If a robot's wrist overruns its 120 degrees, this pad must stop it softly at 122 degrees from straight; each arm has one for either direction, 600 a year in all. Seen from the wrist axis, the part to be stopped is a cylinder, 62 mm across, that points away from the axis and is solid from 45 to 76 mm, with a separately turning flange from 77 mm on. Opposite the cylinder the wrist has a tail, which swings with it and sweeps to 65 mm from the axis. The only support is a flat aluminium plate that faces the axis at 89 mm, square to the straight position, and reaches 43 mm to either side of it along the swing; screw heads, 5.7 mm across, stand on it 16 mm to each side of the swing's plane. Drive and load together press with up to 51 N m, in oil mist.

NBR stands oil, and moulded at 90 Shore A it is firm enough to be a stop by itself. The pad is a plain four-sided block, glued to the plate.

Its face lies exactly along the cylinder's side at 122 degrees. It covers 60 to 75 mm from the axis: as far out as possible, where the force is least, yet 2 mm short of the turning flange. The pad's inner corner is √(60² + 31²) = 67.5 mm from the axis, so the tail swings past it with over 2 mm to spare. At the middle of the face, (60 + 75) / 2 = 67.5 mm out along the cylinder, the force is 51 / 0.0675 = 760 N, on a line 15 mm long that widens as the rubber gives.

The width of 24 mm keeps the pad 1 mm clear of the screw heads on each side.

The base covers 15 to 43 mm on the plate. The push, square to the face, meets the plate at about 24 mm, inside the base, so the pad is squeezed and not tipped off. The glue sees about 0.6 MPa of shear. Turned over, the same block serves the other direction.

The model, in CadQuery:

```python
"""Wrist pad. The wrist axis is z, with the origin in the middle of the pad's width; x points square to the plate, and y along it in the swing's plane. The nose is the cylinder that the pad stops, and the root plate is the plate that it is glued to."""

import math
import cadquery as cq

ROOT = 92
ROOT_THICK = 3
WRIST_STOP, WRIST_PAD_FACE, WRIST_PAD_BASE, WRIST_PAD_WIDE = 122, (60, 75), (15, 43), 24  # where the nose meets a pad; the pad's face along the nose, and its base on the root plate
NOSE_D = 62


def sin(angle):
    return math.sin(math.radians(angle))


def cos(angle):
    return math.cos(math.radians(angle))


lean, side, base = 180 - WRIST_STOP, NOSE_D / 2, ROOT - ROOT_THICK
face = [(along * cos(lean) + side * sin(lean), along * sin(lean) - side * cos(lean)) for along in WRIST_PAD_FACE]

result = (
    cq.Workplane("XY")
    .polyline(face[::-1] + [(base, z) for z in WRIST_PAD_BASE])
    .close()
    .extrude(WRIST_PAD_WIDE / 2, both=True)
)
```
